This small part keeps a hub from sliding off the end of a ball screw's shaft.

- The hub has a 25 mm bore with a keyway, and is 42 mm or more across at its end face. The shaft ends 1 mm inside that face.
- One M10 screw in the shaft's end supplies the clamping force, up to 30 kN. A pair of locking washers, 16.6 mm across, lies under its head.
- In one of its two places it sits inside a brake with a 52 mm opening.
- The shaft reverses several times a minute.
- 100 are needed a year.

The screw head presses near the middle and the hub carries the force outside its 25 mm bore, so the part has to bridge a 1 mm deep hollow without dishing. An ordinary thin washer would sink into it.

I make it 6 mm thick. Round the bore's edge, 30 kN then shears π x 25 x 6 = 471 mm², at 64 MPa. Bending asks more. The locking washers press about 7.2 mm from the axis and the hub's edge carries at 12.5 mm, so the moment across a diameter is 30 kN x 5.3 mm / π = 50.6 N m. The section there is 25 mm wide and 6 mm thick, with a modulus of 150 mm³, which makes 337 MPa. An outside diameter of 36 mm, 35 inside its chamfer, leaves 471 mm² on the hub, less the keyway, for about 67 MPa of pressure. It also leaves 8 mm all round in the brake.

C45 bar must be bought quenched and tempered: it then yields at about 430 MPa and suits all three figures, while normalised bar yields at about 305 MPa and would start to dish. The rim of the 11 mm hole is stressed above the mean and may yield a little when the screw is first tightened, but the rest of the section holds it. The bar is quickly turned, drilled 11 mm and parted off. Both faces are alike, with 0.5 mm chamfers, so it can't be fitted the wrong way round.

The model, in FreeCAD:

```python
"""Pulley washer."""

import FreeCAD as App
import Part
from FreeCAD import Vector

CLEARANCE = {10: 11}
LEAD_IN = 0.5
PULLEY_WASHER_T = 6


def ring_section(bore, outside, z0, z1, edge=LEAD_IN):
    """A chamfered section on the XZ plane, to revolve about Z."""
    r0, r1 = bore / 2, outside / 2
    points = [
        Vector(r0 + edge, 0, z0),
        Vector(r1 - edge, 0, z0),
        Vector(r1, 0, z0 + edge),
        Vector(r1, 0, z1 - edge),
        Vector(r1 - edge, 0, z1),
        Vector(r0 + edge, 0, z1),
        Vector(r0, 0, z1 - edge),
        Vector(r0, 0, z0 + edge),
    ]
    return Part.Face(Part.makePolygon(points + points[:1]))


def sleeve(bore, outside, length, edge=LEAD_IN):
    section = ring_section(bore, outside, 0, length, edge)
    return section.revolve(Vector(0, 0, 0), Vector(0, 0, 1), 360)


def make_pulley_washer():
    return sleeve(CLEARANCE[10], 36, PULLEY_WASHER_T)


result = make_pulley_washer()
Part.show(result)
```
